- Two soft air bellows lie end to end along a finger; this part joins them and passes the air on.
- Datum: the last fold of the rear bellows. The first fold of the front one is 20.5 mm further on, on the same axis.
- Both necks are 8.4 mm long with a 9.4 mm bore. Each widens to 10.7 mm inside, from 3.7 to 5.9 mm from its folds.
- A clip with an 11.5 mm round seat surrounds the joint. Its half-ring rib, 1.4 mm thick and 10 mm inside, sits midway and must hold the part lengthwise.
- Pressure up to 150 kPa pushes each neck on with 23 N; suction of 70 kPa pulls with 11 N.
- No glue or clamps: there is no room outside the necks.
- 50,000 a year.

The necks leave 3.7 mm between their ends, and everything that takes thrust must fit there: two 1 mm collars with a 1.7 mm waist for the clip's rib. The waist is 9.9 mm in diameter, just inside the rib.

From each collar a spigot reaches 6.2 mm into its neck. The shank is 9.9 mm, so the 9.4 mm bore grips and seals on it. A 10.5 mm crest snaps into the wide ring and holds against suction, and a cone down to 9 mm leads it in. The bore is about 7.5 mm, so the part hardly throttles the second bellows, and it leaves about 1.2 mm of wall in shank and waist.

Both ends are alike, so it can't go in backwards. Being round, it doesn't set the angle between two curled bellows; a nest has to do that at pressing. I injection mould it in PP, which is stiffer than the necks, with two slides that meet in the bore.

The model, in build123d:

```python
"""Connector. A collar with a spigot at each end: it joins the two bellows inside the clip, and lets the air through.
A nest with the curl of both bellows clocks them while they are pressed on.
y runs back from the first fold of the front bellows; the datum, the last fold of the rear one, is at y = 20.5."""

from build123d import *

BARB_CONE = 3
CUFF_D = 11.5
NECK_END = 8.4
SPIGOT_D, SPIGOT_CREST, SPIGOT_TIP, SPIGOT_LENGTH, SPIGOT_BORE = 9.9, 10.5, 9, 6.2, 7.6
COLLAR_END = 9.4
ANCHOR_LENGTH = 20
END_PLAY = 0.25
WAIST_D = 9.9
STATION = ANCHOR_LENGTH + 2 * END_PLAY


def barb_rows(d, crest, tip, length):
    """(distance from the root, radius) of a barbed spigot."""
    return [(0, d / 2), (length - BARB_CONE - 0.2, d / 2), (length - BARB_CONE, crest / 2), (length, tip / 2)]


def round_section(rows):
    """Half of a piece that is round about y, from its corners (y, radius)."""
    return Face(Wire.make_polygon([(r, y, 0) for y, r in rows]))


SPIGOT_END = NECK_END - SPIGOT_LENGTH
SPIGOT = [*[(NECK_END - s, r) for s, r in barb_rows(SPIGOT_D, SPIGOT_CREST, SPIGOT_TIP, SPIGOT_LENGTH)[::-1]],
          (NECK_END, CUFF_D / 2), (COLLAR_END, CUFF_D / 2), (COLLAR_END, WAIST_D / 2)]


def spigot_room(*bore):
    """The bore through a spigot, and what lies behind it."""
    with BuildPart() as room:
        revolve(round_section([(SPIGOT_END, 0), (SPIGOT_END, SPIGOT_BORE / 2), *bore, (bore[-1][0], 0)]), Axis.Y)
    return room.part


def connector_rooms():
    room = spigot_room((STATION / 2, SPIGOT_BORE / 2 - 0.08))
    return room, mirror(room, Plane.XZ.offset(-STATION / 2))


rooms = connector_rooms()
with BuildPart() as connector:
    revolve(round_section([(SPIGOT_END, 0), *SPIGOT, *[(STATION - s, r) for s, r in SPIGOT[::-1]], (STATION - SPIGOT_END, 0)]), Axis.Y)
    add(rooms, mode=Mode.SUBTRACT)

result = connector.part
```
